This piece closes a small gear case and hangs the motor and case from a robot's chassis. Datum: the case's rim plane and the output shaft's centre; sizes go rearward, up and outward. The first gear's 1.5 mm pin is at −6.75 and +8.04 mm and ends 1 mm outside the rim; that gear's face lies 0.6 mm inside it. The motor is at −5.56 and +17.72, and case screws of 1.7 mm at −5.56, +23.62 and −12.2, −0.9. The chassis seat is 15.5 mm up, with 2 mm screws at −12.5 and −1 and a 2.1 mm peg at −6.7, all 8.3 mm outward. The output shaft's 4.7 mm bearing tower comes up from below at each cleaning and must return to the same centre. The robot's belt runs in a channel of the chassis just outward; this piece closes the channel's side, which is open from −16.6 to +10.4 mm and from 3.3 mm down up to the roof. The chassis roof, 10.5 mm up, leaves a gap of the same length from 1.2 to 3.1 mm outward that hair must not pass. The robot's cell, 18.6 mm across, lies crosswise above, with its axis at +14 and +20.5 mm. Gear forces stay near 1 N. 300,000 a year.

The gear mesh comes apart at every cleaning, so its centre distance should depend on one piece. I put the first gear's pin seat and a fork for the bearing tower in the same 1.2 mm plate. The fork's round end is 4.72 mm wide, 0.02 mm over the tower, and its flanks open by 12° to lead the tower in.

Nylon is tough enough for a fork that is entered again and again, and for a flange that carries the unit. It swells in damp air, but 0.5% of 10.5 mm is only 0.05 mm.

A 3.6 mm boss stands 0.2 mm off the first gear to take its thrust. Its blind hole keeps the pin in. The flange, 1.6 mm thick and 17.6 mm wide, sits on the chassis with two screw holes and one for the peg. A slide forms them, since they lie across the draw. A thin lip reaches 3 mm out over the roof's gap, 0.2 mm above the roof. The gap is 27 mm long, and a lip of 24.2 mm, kept within the plate's width, would leave a hole of 1.4 by 1.9 mm open to hair at each end. So the lip is 28 mm long and runs 0.5 mm past the gap at each end. There a thickness of 1.2 mm would cut 0.2 mm into the cell; at 0.7 mm the lip clears it by 0.3 mm.

The part in CadQuery (millimetres):

```python
"""Gear cover. Closes the case and the belt's channel, and carries the unit by its flange. Its fork takes the bearing tower, so this one piece sets the centres of the mesh that comes apart. X runs rearward, Y up and Z outward; the brief's datum lies at (-14, 18.5, 13.2)."""

import math
import cadquery as cq


def sin(a): return math.sin(math.radians(a))


def cos(a): return math.cos(math.radians(a))


def tan(a): return math.tan(math.radians(a))


def polar(r, a): return cq.Vector(r * cos(a), r * sin(a), 0)


WALL = 2.0
DRAFT = 0.7
TREAD_R = 13
AXLE_Y = 14
TREAD_X = 21.5
BELT_W = 9
BELT_IN = TREAD_X - BELT_W / 2
RUNNING = 0.2
BEARING_BOSS = 4.7
MODULE = 0.5
MOTOR_Z, FIRST_Z, PINION_Z, GEAR_Z, WHEEL_Z = 9, 30, 10, 32, 32
TO_OUTPUT, TO_FIRST, TO_MOTOR = 90, 130, 83  # directions from shaft to shaft
WHEEL_AT = cq.Vector(-AXLE_Y, TREAD_R, 0)
OUTPUT_AT = WHEEL_AT + polar(MODULE * (WHEEL_Z - PINION_Z) / 2, TO_OUTPUT)
FIRST_AT = OUTPUT_AT + polar(MODULE * (GEAR_Z + PINION_Z) / 2, TO_FIRST)
MOTOR_AT = FIRST_AT + polar(MODULE * (FIRST_Z + MOTOR_Z) / 2, TO_MOTOR)
CASE_TOP = 13.2
COVER_TOP = 14.4
CASE_R = 9.4
FIRST_PLANE = (10.5, 12.6)
FIRST_PIN = (1.5, 10, 4.2)
CASE_SCREWS = [(MOTOR_AT.x, MOTOR_AT.y + 5.9), (-26.2, 17.6)]
UNIT_Y, UNIT_SEAT, UNIT_SCREWS, UNIT_PEG = (-30.2, -4), 34, [(21.5, -26.5), (21.5, -15)], (21.5, -20.7)
FLOOR_Z = 15.2
ROOF_Z = 27
ROOF_TOP, UNIT_LOW = ROOF_Z + WALL, FLOOR_Z + 0.2
SMALL, LARGE = 1.7, 2  # thread-forming screws


def level(z, at=(0, 0)):
    """A workplane at height z, with its origin over the given point."""
    return cq.Workplane("XY", origin=(at[0], at[1], z))


def fin(x, y, w, l, z0, z1):
    """A drafted rib, w by l at z0, that runs out to z1."""
    return level(z0, (x, y)).rect(w, l).extrude(z1 - z0, taper=DRAFT)


y, wide = sum(UNIT_Y) / 2, UNIT_Y[1] - UNIT_Y[0]
thick = COVER_TOP - CASE_TOP
first = (FIRST_AT.x, FIRST_AT.y)

# plate
high = ROOF_TOP + 1.7 - UNIT_LOW
channel = level(CASE_TOP, (y, UNIT_LOW + high / 2)).rect(wide, high).extrude(thick).edges("|Z").fillet(0.8)
motor = level(CASE_TOP, (MOTOR_AT.x, MOTOR_AT.y)).rect(19, 16).extrude(thick).edges("|Z").fillet(4)
gear = level(CASE_TOP, first).circle(CASE_R - 0.05).extrude(thick)

# fork: a half round whose flanks run on downward, leaning outward
fork_r, lean, long = (BEARING_BOSS + 0.02) / 2, 12, 5
flank = polar(fork_r, lean)
end_x = flank.x + (long + flank.y) * tan(lean)
fork = (
    level(CASE_TOP, (OUTPUT_AT.x, OUTPUT_AT.y))
    .moveTo(-flank.x, flank.y)
    .threePointArc((0, fork_r), (flank.x, flank.y))
    .lineTo(end_x, -long)
    .lineTo(-end_x, -long)
    .close()
    .extrude(thick)
)
cover = channel.union(motor).union(gear).cut(fork)

cover = cover.union(fin(y, ROOF_TOP + 0.55, wide + 1.8, 0.7, COVER_TOP, BELT_IN + 0.4))  # dust lip: runs past both ends of the roof's gap, and is thin to clear the cell
cover = cover.union(fin(UNIT_PEG[1] + 0.5, UNIT_SEAT + 0.8, 17.6, 1.6, COVER_TOP, UNIT_SCREWS[0][0] + 3))  # unit flange

# takes the first gear's thrust; its blind seat keeps the pin in
mouth = FIRST_PLANE[1] + RUNNING
seat_r = (FIRST_PIN[0] + 0.05) / 2
cover = cover.union(level(mouth, first).circle(3.6 / 2).extrude(COVER_TOP + 1 - mouth))
cover = cover.cut(level(mouth, first).circle(seat_r).extrude(sum(FIRST_PIN[1:]) + 0.05 - mouth))
lead_in = cq.Solid.makeCone(seat_r + 0.4 * tan(40), seat_r, 0.4, cq.Vector(*first, mouth - 0.1))
cover = cover.cut(cq.Workplane(obj=lead_in))

# screw and peg holes
cover = cover.cut(level(CASE_TOP).pushPoints(CASE_SCREWS).circle((SMALL + 0.2) / 2).extrude(thick))
cover = cover.cut(
    cq.Workplane("XZ", origin=(0, UNIT_SEAT + 3, 0))
    .pushPoints([(x, z) for z, x in UNIT_SCREWS + [UNIT_PEG]])
    .circle((LARGE + 0.2) / 2)
    .extrude(4)
)

result = cover
```
